A small brushed motor lies flat in a plastic shell and drives a worm. Please design the piece on its front face that stops it from sliding along its axis or turning.

Take the motor's axis and front face as datum. The face has a round nose 10 mm across and 2.5 mm long, and two M2.5 threads 8 mm straight above and below the axis. The shell's floor is flat, 14.5 mm below the axis. From it rise ribs, up to 6.5 mm below the axis, that leave a slot across the motor from 0.1 mm behind the face to 1.6 mm in front of it. The rib behind the slot is hollowed to 13.9 mm radius about the axis for the motor, and those in front leave the middle free for the screw heads, 9.5 mm to either side of the axis. Over the motor is a half-round roof of 14.6 mm radius about the axis.

The worm pushes or pulls with 23 N at peak, and the motor's torque is 0.02 N m, both reversing. The room is greasy and warm. Quantity: 120,000 a year.

The slot is 1.7 mm wide at the floor, so 1.5 mm sheet drops in with 0.2 mm of play. Steel keeps the screws tight where a plastic plate this thin would creep under their heads.

The upper half is a circle of 14.4 mm radius, which clears the roof by 0.2 mm. The lower half is square and stands on the floor with a straight foot 28.8 mm wide less its rounded corners. That foot stops the motor from turning.

Thrust acts at the axis, and the ribs begin 6.5 mm lower. If the plate took all of it in bending, the stress would be 23 x 6.5/(28.8 x 1.5²/6) = 14 MPa, which is low for mild steel.

A 10.1 mm hole centres it on the nose, and two 2.7 mm holes pass the screws. It is flat, so it is pierced and blanked from galvanised strip in a two-station die, then tumbled to take off the burr.

CAD program (CadQuery, mm):

```python
"""Motor plate. Z is the motor's axis, with its front face at z = 0 and the worm toward +Z; +Y points down to the floor."""

import cadquery as cq

WALL = 2
BOTTOM = 23
FLOOR = BOTTOM + WALL
MOTOR_Z = 39.5
MOTOR_HOLES = [(0, -8), (0, 8)]
MOTOR_NOSE_D = 10
PLATE_T, PLATE_R = 1.5, 14.4

plate = (
    cq.Workplane("XY")
    .moveTo(-PLATE_R, 0)
    .threePointArc((0, -PLATE_R), (PLATE_R, 0))
    .lineTo(PLATE_R, MOTOR_Z - FLOOR)
    .lineTo(-PLATE_R, MOTOR_Z - FLOOR)
    .close()
    .extrude(PLATE_T)
    .edges("|Z and >Y")
    .fillet(1.5)
    .faces(">Z")
    .workplane(origin=(0, 0, 0))
    .hole(MOTOR_NOSE_D + 0.1)
    .pushPoints(MOTOR_HOLES)
    .hole(2.7)
)

result = plate
```
